A small robot's upper arm consists of two side members, one on each side, which join the shoulder servos to the elbow servos. Measured from the shoulder axis, each member bolts to a 22 mm disc horn at 0 and another at 90 mm, with their faces in one plane; each horn has a 7.46 mm pilot standing 2 mm proud and tapped M3 holes in two crossed pairs, 17 and 14 mm apart. A member carries half of a 1.05 N·m holding load and up to 1.47 N·m when its servo stalls, one of the two also has a bundle of leads tied to its edge at mid-length, and 400 members are needed a year.

Both horn faces lie in one plane, so a flat strip does the job with no fold. It is laser-cut from 2 mm aluminium, 26 mm wide with round ends, 116 mm overall. The 2 mm also matches the height of the pilots.

The two M3 screws go in the 17 mm pair, across the strip, where the stall torque loads each with 1,470 / 17 = 86 N; the 14 mm pair would give 105 N. Their holes are 3.1 mm, to fix the angle closely. The weakest section lies at mid-length, through two 3.2 mm tie holes. Its modulus is about 136 mm³, so stall gives at most 11 MPa.

Both horn seats are drilled and reamed in one jig, which holds the 90 mm centres equal on the two sides. Turned over, a flat strip fits the other side, so one part serves left and right; a tie hole at each edge also lets it go on either way up.

The model, in CadQuery:

```python
"""Cheek."""

import cadquery as cq

SHEET = 2
M3_CLOSE = 3.1
M3_CLEAR = 3.4
TIE_HOLE_D, TIE_HOLE_EDGE = 3.2, 3.5
HORN_WIDE, HORN_NARROW = 17, 14  # the two pairs of screw holes
AXIS_HOLE_D = 7.5  # reamed, for the horn's 7.46 pilot
UPPER_ARM_L, CHEEK_W = 90, 26
WIDE_PAIR = [(0, side * HORN_WIDE / 2) for side in (-1, 1)]
NARROW_PAIR = [(side * HORN_NARROW / 2, 0) for side in (-1, 1)]


def horn_holes():
    """The pilot hole on the axis, the close pair of screw holes that clocks the link, and the horn's other pair."""
    return (
        cq.Workplane("XY")
        .circle(AXIS_HOLE_D / 2)
        .extrude(SHEET)
        .pushPoints(WIDE_PAIR)
        .circle(M3_CLOSE / 2)
        .extrude(SHEET)
        .pushPoints(NARROW_PAIR)
        .circle(M3_CLEAR / 2)
        .extrude(SHEET)
    )


cheek = (
    cq.Workplane("XY", origin=(UPPER_ARM_L / 2, 0, 0))
    .slot2D(UPPER_ARM_L + CHEEK_W, CHEEK_W)
    .extrude(SHEET)
    .pushPoints([(0, side * (CHEEK_W / 2 - TIE_HOLE_EDGE)) for side in (-1, 1)])
    .circle(TIE_HOLE_D / 2)
    .cutThruAll()
    .cut(horn_holes())
    .cut(horn_holes().translate((UPPER_ARM_L, 0, 0)))
)

result = cheek
```
